- Front end of a sealed (IP54) inspection camera: holds camera board and window, and closes the tube.
- Datum: lens axis and the tube's front end; forward positive.
- Tube: 50.8 square outside, bore milled to 45.6 square for 8 mm. An M2.5 screw comes through its top at −3.8.
- Four M3 tie rods, 37 apart in a square, pull the nose against the tube from behind; their 6 mm studs start at −7.4.
- Camera board: 32 square, M2 holes 28 apart. Its front face is at 5.6, and its lens, 15 mm across, ends at 37.6.
- Window: glass disc 28 × 3, close before the lens.
- Lens shade: slips over a 41 mm round and clamps the window, with M2.5 screws on a 36 mm circle at 42.6.
- Guard pin: 9 mm, M3, 19.5 left of and above the axis, from a face at 31.6.
- 50 N sideways knocks.
- 40 a year.

One block has to hold window, lens and board in line, so I mill it from 6061 bar. The body is 49 square and 30 long. A 45.4 spigot behind it enters the tube with 0.1 mm a side, and its shoulder presses a gasket.

A wide lens set deep in a bore would see the bore. A 41 mm boss therefore carries the window 11 mm forward of the body, and the glass ends up 1.2 mm ahead of the lens.

The window seat is 30.4 wide and 4.6 deep: 3 mm of glass and two 1 mm gaskets squeezed to 0.8. The 1.2 mm gap round the glass squeezes a 1.5 mm O-ring. The shade's threads fit between seat and boss edge with over 1.2 mm on both sides.

The board lies in a 34 mm square pocket, 15 deep, on 2 mm spacers. Rounded pocket corners leave 2 mm of metal beside the tie-rod threads.

The model, in FreeCAD:

```python
"""Camera nose. x right, y forward, z up; origin on the lens axis at the body's front face, 31.6 ahead of the tube's front end."""

from math import cos, radians, sin
import FreeCAD as App
import Part
from FreeCAD import Vector

SQUEEZED = 0.8
THICK_SQUEEZED = 1.6
PITCH = {2: 0.4, 2.5: 0.45, 3: 0.5, 4: 0.7, 5: 0.8, 6: 1.0, 8: 1.25, 10: 0.75}  # ISO metric coarse, but M10 is a fine thread
CORE = {2: 1.6, 2.5: 2.05, 3: 2.5, 4: 3.3, 5: 4.2, 6: 5.0, 8: 6.8, 10: 9.3}
LEAD = 0.4  # lead-in chamfers
NOSE_W, NOSE_L, NOSE_SPIGOT, NOSE_BORE = 49, 30, 9, 22
REGISTER_W = 45.6
SPIGOT_W = REGISTER_W - 0.2
TUBE_Y1 = -NOSE_L - THICK_SQUEEZED
ROD_PITCH = 37
MODULE_PITCH = 28
MODULE_POCKET_W, MODULE_POCKET_R, MODULE_SINK = 34, 3.3, 15
GLASS_D = 28
GLASS_T = 3
GLASS_ROOM = 1.2
SHADE_D = 44
SHADE_WALL = 1.4
SHADE_PCD = 36
WINDOW_BOSS_L = 11
SHADE_ROOM = 0.2
WINDOW_BOSS_D = SHADE_D - 2 * SHADE_WALL - SHADE_ROOM
GUARD_PIN_AT = 19.5
SEAM_SCREW_Y = TUBE_Y1 - 3.8
Y, Z = Vector(0, 1, 0), Vector(0, 0, 1)
SIDES = (-1, 1)


def square(pitch):
    return [(u * pitch / 2, v * pitch / 2) for u in SIDES for v in SIDES]


def polar(r, angle):
    return r * cos(radians(angle)), r * sin(radians(angle))


SHADE_SCREWS = [polar(SHADE_PCD / 2, a) for a in range(0, 360, 90)]


def rounded_block(width, radius, y, length):
    """A square block with rounded corners, from y to the rear."""
    block = Part.makeBox(width, length, width, Vector(-width / 2, y - length, -width / 2))
    return block.makeFillet(radius, [e for e in block.Edges if e.BoundBox.YLength > length / 2])


def hole(radius, depth, normal, point):
    """A drill that enters a face at the point, against the face's normal."""
    return Part.makeCylinder(radius, depth, Vector(*point), normal * -1)


def tapped(size, depth, normal, points):
    """Blind threads, with three pitches of drilled hole under them."""
    drills = []
    for point in points:
        drills.append(hole(size / 2, depth, normal, point))
        drills.append(hole(CORE[size] / 2, depth + 3 * PITCH[size], normal, point))
    return drills


back = -NOSE_L - NOSE_SPIGOT
body = rounded_block(NOSE_W, 2.5, 0, NOSE_L)
spigot = rounded_block(SPIGOT_W, 2, -NOSE_L, NOSE_SPIGOT)
spigot = spigot.makeChamfer(LEAD, [e for e in spigot.Edges if e.BoundBox.YMax < back + 0.01])
boss = Part.makeCylinder(WINDOW_BOSS_D / 2, WINDOW_BOSS_L, Vector(0, 0, 0), Y)
p = body.fuse(spigot).fuse(boss).removeSplitter()

front = (0, WINDOW_BOSS_L, 0)
cutters = [
    rounded_block(MODULE_POCKET_W, MODULE_POCKET_R, back + MODULE_SINK, MODULE_SINK),
    hole(NOSE_BORE / 2, WINDOW_BOSS_L - back, Y, front),
    hole(GLASS_D / 2 + GLASS_ROOM, GLASS_T + 2 * SQUEEZED, Y, front),
]
cutters += tapped(2.5, 6.5, Y, [(x, WINDOW_BOSS_L, z) for x, z in SHADE_SCREWS])
cutters += tapped(3, 7.5, Y, [(-GUARD_PIN_AT, 0, GUARD_PIN_AT)])
cutters += tapped(3, 7.5, Y * -1, [(x, back, z) for x, z in square(ROD_PITCH)])
cutters += tapped(2, 5.5, Y * -1, [(x, back + MODULE_SINK, z) for x, z in square(MODULE_PITCH)])
cutters.append(hole(2.5 / 2, SPIGOT_W / 2, Z, (0, SEAM_SCREW_Y, SPIGOT_W / 2)))
for cutter in cutters:
    p = p.cut(cutter)

result = p.removeSplitter()
Part.show(result)
```
